A 3.5-inch drive is screwed between two rails of a slide-in tray, and this is the left one. From the drive's centreline, its base and the rear face of the tray's front wall, the rail seats the drive at x = -51, with two 6-32 screws 101.6 mm apart at z = 6.35, in either of two positions: y = 23 and 124.6, or y = 38 and 139.6; their heads are 1.5 mm high and must not touch the bay's wall at x = -54. Two rivets of 2 mm hold it to the front wall at x = -48.5, z = 7.5 and x = -47.5, z = 18.7. Two leaf springs, 7 mm wide, lie on its outer face and hook through it at z = 7 and y = 45.7, 66.9, 95.2 and 116.4. It shares 65 N of docking force, must earth the drive, and has to find its way into the bay blind; 200,000 are made a year.

Only 3 mm lie between drive and bay, and the screw heads take half of that. The rail is therefore 0.8 mm stainless strip with dimples 1.7 mm deep: they reach in to the drive, sink the heads 0.2 mm below the outer face, and leave 0.5 mm to the wall. Stainless also earths the drive without plating.

A progressive die forms it. The top edge is turned inward in two flanges, using the depth that the dimples create, and stiffens the long web. At the front the web rises in a stepped gusset to z = 24.6, which carries a second tab for the upper rivet.

Four upright slots, 2 x 7.4 mm, take the springs' tails. The last 13 mm bend inward by 1.1 mm and taper in height, so the tip enters the bay before the rail has to fit closely.

The part in FreeCAD (millimetres):

```python
"""Left rail."""

import math

import FreeCAD as App
import Part
from FreeCAD import Vector

SEAT = 51  # from the middle to the dimples that the drive is screwed to
SCREW_D, SCREW_Z, SCREW_SPAN = 3.7, 6.35, 101.6
SCREW_Y = [y + span for y in (23, 38) for span in (0, SCREW_SPAN)]
DIMPLE_D = 5.4  # on both rails a 6-32 x 3/16 undercut flat head, 1.5 high, bears on this floor and enters the drive by 2.45
T, R = 0.8, 0.8
RIVET_HOLE = 2.1
LEFT_RIVETS = [(-48.5, 7.5), (-47.5, 18.7)]
LEFT_TAB = -44.4
DIMPLE_H = 1.7
LEFT_X = -SEAT - DIMPLE_H - T
LEFT_H, LEFT_L, LEAD_Y, LEAD_IN = 14.7, 168, 155, 1.1
WEB_H = LEFT_H - R - T
FLANGES = [(34.5, 48), (62, 147)]  # the top edge, turned inward; a slit parts it from the gusset
GUSSET = [(2.6, WEB_H), (33, WEB_H), (33, 16.3, 0.5), (26, 19.6, 1), (23.5, 19.6, 0.5), (20.5, 22.6, 1), (13, 22.6, 0.5), (11, 24.6, 1), (2.6, 24.6)]
LEFT_TIP = [(FLANGES[1][1], WEB_H), (LEAD_Y, WEB_H - 1), (LEFT_L, 6.5, 2), (LEFT_L, 2, 2), (LEAD_Y + 3, 0, 3)]
LEFT_PLAN = [(LEFT_TAB, T / 2), (LEFT_X + T / 2, T / 2), (LEFT_X + T / 2, LEAD_Y), (LEFT_X + T / 2 + LEAD_IN, LEFT_L)]
FLANGE_LINE = [(LEFT_X + T / 2, WEB_H - 1), (LEFT_X + T / 2, LEFT_H - T / 2), (-SEAT - 0.05, LEFT_H - T / 2)]
JOGGLE_LINE = [FLANGE_LINE[0], (LEFT_X + T / 2, WEB_H + 0.5), (-SEAT - T / 2, WEB_H + 0.5 + DIMPLE_H), (-SEAT - T / 2, GUSSET[-1][1])]
UPPER_TAB_Z, UPPER_TAB = 15.8, [(LEFT_TAB, T / 2), (-SEAT - T / 2, T / 2), (-SEAT - T / 2, GUSSET[0][0])]
LEAF_Y, LEAF_SPAN, SLOT, SLOT_Z = (56.3, 105.8), 21.2, (2, 7.4), 7
LEAF_SLOTS = [(y + side * LEAF_SPAN / 2, SLOT_Z) for y in LEAF_Y for side in (-1, 1)]
X, Y, Z = Vector(1, 0, 0), Vector(0, 1, 0), Vector(0, 0, 1)


def rounded(points):
    """A polygon; a point's third number rounds that corner."""
    corners = [Vector(p[0], p[1], 0) for p in points]
    bends = []
    for i, (corner, point) in enumerate(zip(corners, points)):
        if len(point) < 3:
            bends.append((corner,))
            continue
        radius = point[2]
        back = (corners[i - 1] - corner).normalize()
        ahead = (corners[(i + 1) % len(corners)] - corner).normalize()
        half = back.getAngle(ahead) / 2
        reach = radius / math.tan(half)
        middle = (back + ahead).normalize() * (radius / math.sin(half) - radius)
        bends.append((corner + back * reach, corner + middle, corner + ahead * reach))
    edges = []
    for i, bend in enumerate(bends):
        edges.append(Part.LineSegment(bends[i - 1][-1], bend[0]).toShape())
        if len(bend) == 3:
            edges.append(Part.Arc(*bend).toShape())
    return Part.Face(Part.Wire(edges))


def strip(points, thickness, inner):
    """The section of a bent strip, from the corners of its middle line."""
    line = [Vector(p[0], p[1], 0) for p in points]
    ways = [(b - a).normalize() for a, b in zip(line, line[1:])]
    left, right = [], []
    for i, point in enumerate(line):
        before, after = ways[max(i - 1, 0)], ways[min(i, len(ways) - 1)]
        miter = Vector(-before.y - after.y, before.x + after.x, 0) * (thickness / 2 / (1 + before.dot(after)))
        radii = [(), ()]  # the ends stay square
        if 0 < i < len(line) - 1:
            radii = [(inner,), (inner + thickness,)]
            if before.cross(after).z < 0:
                radii.reverse()
        left.append((point.x + miter.x, point.y + miter.y, *radii[0]))
        right.append((point.x - miter.x, point.y - miter.y, *radii[1]))
    return rounded(left + right[::-1])


def along_y(face, start, end):
    """Stand a face up in the XZ plane and extrude it from start to end."""
    face = face.rotated(Vector(), X, 90).translated(Y * start)
    return face.extrude(Y * (end - start))


def along_x(face, length):
    """Stand a face up in the YZ plane and extrude it."""
    return face.rotated(Vector(), Vector(1, 1, 1), 120).extrude(X * length)


gusset = along_y(strip(JOGGLE_LINE, T, R), 0, GUSSET[1][0]).common(along_x(rounded(GUSSET), LEFT_X))
upper_tab = strip(UPPER_TAB, T, R).translated(Z * UPPER_TAB_Z).extrude(Z * (GUSSET[-1][1] - UPPER_TAB_Z))
side = rounded([(0, 0), (0, WEB_H), *LEFT_TIP])
rail = strip(LEFT_PLAN, T, R).extrude(Z * WEB_H).common(along_x(side, LEFT_X - 1))
rail = rail.fuse(gusset).fuse(upper_tab)
for start, end in FLANGES:
    rail = rail.fuse(along_y(strip(FLANGE_LINE, T, R), start, end))
rail = rail.removeSplitter()

# dimples reach in to the drive and sink the screw heads
screws = [(y, SCREW_Z) for y in SCREW_Y]
for y, z in screws:
    rail = rail.fuse(Part.makeCone(DIMPLE_D / 2 + DIMPLE_H, DIMPLE_D / 2, DIMPLE_H, Vector(LEFT_X + T, y, z), X))
for y, z in screws:
    rail = rail.cut(Part.makeCone(DIMPLE_D / 2 + DIMPLE_H, DIMPLE_D / 2, DIMPLE_H, Vector(LEFT_X, y, z), X))

# the drive's screw holes and the rail's slots
for y, z in screws:
    rail = rail.cut(Part.makeCylinder(SCREW_D / 2, -LEFT_X, Vector(LEFT_X, y, z), X))
for y, z in LEAF_SLOTS:
    rail = rail.cut(Part.makeBox(-LEFT_X, SLOT[0], SLOT[1], Vector(LEFT_X, y - SLOT[0] / 2, z - SLOT[1] / 2)))
for x, z in LEFT_RIVETS:
    rail = rail.cut(Part.makeCylinder(RIVET_HOLE / 2, T, Vector(x, 0, z), Y))

result = rail.removeSplitter()
Part.show(result)
```
